Three AA cells lie side by side in a phone turner's battery bay and work in series. This contact joins the ends of two neighbouring cells; each product needs two, so 400,000 a year.
- It fits on the bay's end wall, which is 2.2 mm thick. Measure from the wall's top edge and its inner face.
- The two cell axes are 14.7 apart and 8.5 below the top edge.
- The cells' ends lie about 2.5 from the inner face. Cell length varies, so the contact must follow.
- Openings 6.3 wide in the bay's roof, 4 deep from the inner face, let it pass over the wall at each cell. There the wall's top corners are bevelled by 0.6. Between them the wall's outer side is free.
- The bay is open 18.8 below the top edge, where cells go in and out sideways to their length.
- Press each cell with roughly 10 N and carry 0.4 A.
- It must go on without screws or solder.

Ten newtons from a strip that passes a 6.3 mm opening is a lot for a leaf held at one end. I make each leaf a bow instead, whose root and tip both bear on the wall. Loaded in the middle of a 16 mm span, a strip 6 wide and 0.2 thick gives 48 × 206,000 × 0.004 / 16.1³ = 9.5 N per mm. Held at one end only, the same length would be sixteen times softer.

The material is spring steel, plated with nickel against rust and for a good contact. It is stamped as a U-shaped blank, and both arms are bent together.

Each arm climbs the outside of the wall, crosses its top and comes down inside. The bend is 0.2 mm narrower than the wall, so the contact clips on. A plate 3.5 high joins the arms outside, clear of the cells. The lower half of each bow slopes at 24°, which leads a cell in from the open side.

The slopes set the force. With both halves 6° flatter, the bow would stand only 2.6 from the wall; the cells' ends lie at about 2.5, so it would press with about 1 N. I therefore slope the halves at 22.5° above and 24° below. The free bow stands 3.5 from the wall, which passes the roof's openings, and a cell pushes it back by 1 mm, for 9.5 N. The stress is then 9.5 × 16.1 / 4 / 0.04 = 960 MPa, which hardened spring strip bears.

The two outer cells each meet another contact at their far end. I ask its designer for a bow that stands 3.5 too: against one of 2.6, the cell would shift until both press with only (3.5 + 2.6 − 5) / 2 × 9.5, or about 5 N.

CAD program (build123d, mm):

```python
"""Bridge contact. Origin: the plate's lower edge, on the wall's outer face and 6.8 below its top edge, midway between the two cells. z is up, and the bay lies toward -x."""

import math
from build123d import *

DRAFT = 0.6  # degrees, on deep walls along a pull
CUT = Mode.SUBTRACT
CELL_PITCH = 14.7
BAY_END = 2.2
CONTACT_T, CONTACT_W, CONTACT_R, CONTACT_TOP = 0.2, 6, 0.8, 24
CONTACT_BACK = 6
CONTACT_GRIP = 0.6
CONTACT_LEAF = 8.2
CONTACT_TIP = 7.8
CONTACT_LEAN = 22.5
CONTACT_LEAD_IN = 24
BRIDGE_H = 3.5
CLIP_GRIP = 0.2  # each contact is bent so much narrower than the wall that it straddles
CLIP_RUNS = (CONTACT_BACK, BAY_END - CLIP_GRIP - 2 * CONTACT_R, CONTACT_GRIP, CONTACT_LEAF, CONTACT_TIP)
CLIP_BENDS = (90, 90, -CONTACT_LEAN, CONTACT_LEAN + CONTACT_LEAD_IN)


def polar(r, angle):
    return Vector(r * math.cos(math.radians(angle)), r * math.sin(math.radians(angle)))


def slope(angle):
    return math.tan(math.radians(angle))


def pad(xs, ys, z0, z1, mode=Mode.ADD, draft=DRAFT, r=0, on=Plane.XY):
    """A rib, block or pocket that spans xs and ys at z0 and narrows toward z1 by its draft; r rounds its corners."""
    ends = []
    for z, less in ((z0, 0), (z1, abs(z1 - z0) * slope(draft))):
        with BuildSketch(on.offset(z), mode=Mode.PRIVATE) as end, Locations((sum(xs) / 2, sum(ys) / 2)):
            size = abs(xs[1] - xs[0]) - 2 * less, abs(ys[1] - ys[0]) - 2 * less
            RectangleRounded(*size, r - less) if r else Rectangle(*size)
        ends.append(end.sketch.face())
    loft(ends, ruled=True, mode=mode)


def around(size):
    return -size / 2, size / 2


def strip(runs, bends, start, heading):
    """The side view of a bent contact strip: straight runs with a bend between each two, from its start at a heading."""
    radius, at, sides = CONTACT_R + CONTACT_T / 2, Vector(start), ([], [])
    for run, bend in zip(runs, (*bends, 0)):
        across, end = polar(CONTACT_T / 2, heading + 90), at + polar(run, heading)
        centre, out = end + polar(radius, heading + math.copysign(90, bend)), heading - math.copysign(90, bend)
        for side, way in zip(sides, (1, -1)):
            side.append(Edge.make_line(at + across * way, end + across * way))
            if bend:
                r = radius - way * math.copysign(CONTACT_T / 2, bend)
                side.append(Edge.make_three_point_arc(*(centre + polar(r, out + bend * k / 2) for k in range(3))))
        at, heading = centre + polar(radius, out + bend), heading + bend
    ends = [Edge.make_line(sides[0][k] @ t, sides[1][k] @ t) for k, t in ((0, 0), (-1, 1))]
    return Plane.XZ * Face(Wire([*sides[0], *sides[1], *ends]))


with BuildPart() as contact:
    extrude(strip(CLIP_RUNS, CLIP_BENDS, (CONTACT_T / 2, 0), 90), amount=(CELL_PITCH + CONTACT_W) / 2, both=True)
    pad((-10, -0.5), around(CELL_PITCH - CONTACT_W), -CONTACT_TOP, 10, CUT, 0)
    pad((-1, 1), around(CELL_PITCH - CONTACT_W), BRIDGE_H, 10, CUT, 0)

result = contact.part
```
